Between elbow and hand, a gesturing robot arm needs a light straight link. Its two neighbours have slit sockets of 8.03 mm bore, 18 mm deep, with mouths 116 mm apart. Each is drawn shut by an M3 screw 5 mm inside its mouth. The elbow's screw runs fore and aft and the hand's runs sideways, and together they must set how the hand is turned. The hand's tip is 53 mm beyond the lower mouth. If the arm swings against something, the shoulder's motors press there with up to 14 N, when the elbow is fully bent. Two links a year are enough.

The load is small: 14 N at the tip, 169 mm from the elbow's mouth, bends the link with 2.4 N m. Drawn 8 x 1 mm tube in 6061-T6 has a section modulus of 34 mm3, so it sees about 70 MPa. Solid bar would fit the sockets too, but would weigh more than twice the tube's 9 g, all of it at the far end of the arm.

Adding two socket depths to the 116 mm gap gives a length of 152 mm. The tube is sawn and then drilled in a jig with two 3.1 mm cross holes, 13 mm from either end. They stand at right angles, because the neighbours' screws do. Passing the screws through them turns the hand the right way without measuring. The clamped sockets hold the torque.

CAD program (build123d, mm):

```python
"""Forearm tube."""

from build123d import *

FOREARM = 176
PIN_HOLE = 3.1  # for a cross screw through a tube
ARM_TUBE = 8
TUBE_WALL = 1
SOCKET_DEPTH = 18
ARM_PIN = 5
FOREARM_MOUTH = 36
HAND_STEM = 24
ON = (Align.CENTER, Align.CENTER, Align.MIN)
X = Vector(1, 0, 0)
Z = Vector(0, 0, 1)


def bore(at, along, d, depth, lead_in=0):
    """A hole in the part being built."""
    with Locations(Plane(at, z_dir=along)):
        Cylinder(d / 2, depth, align=ON, mode=Mode.SUBTRACT)
        if lead_in:
            Cone(d / 2 + lead_in, d / 2, lead_in, align=ON, mode=Mode.SUBTRACT)


def bore_across(middle, along, d, width, lead_in=0):
    """A hole right through, with a lead-in at both mouths."""
    for way in (along, -along):
        bore(Vector(middle) - way * width / 2, way, d, width, lead_in)


def tube(d, length, holes):
    """A drawn tube on z = 0 with cross holes at (height, angle from x)."""
    with BuildPart() as part:
        Cylinder(d / 2, length, align=ON)
        bore((0, 0, 0), Z, d - 2 * TUBE_WALL, length)
        for z, angle in holes:
            bore_across((0, 0, z), X.rotate(Axis.Z, angle), PIN_HOLE, d)
    return part.part


length = FOREARM - HAND_STEM - FOREARM_MOUTH + 2 * SOCKET_DEPTH
lower_angle = 90

result = tube(ARM_TUBE, length, [(SOCKET_DEPTH - ARM_PIN, lower_angle), (length - SOCKET_DEPTH + ARM_PIN, 0)])
```
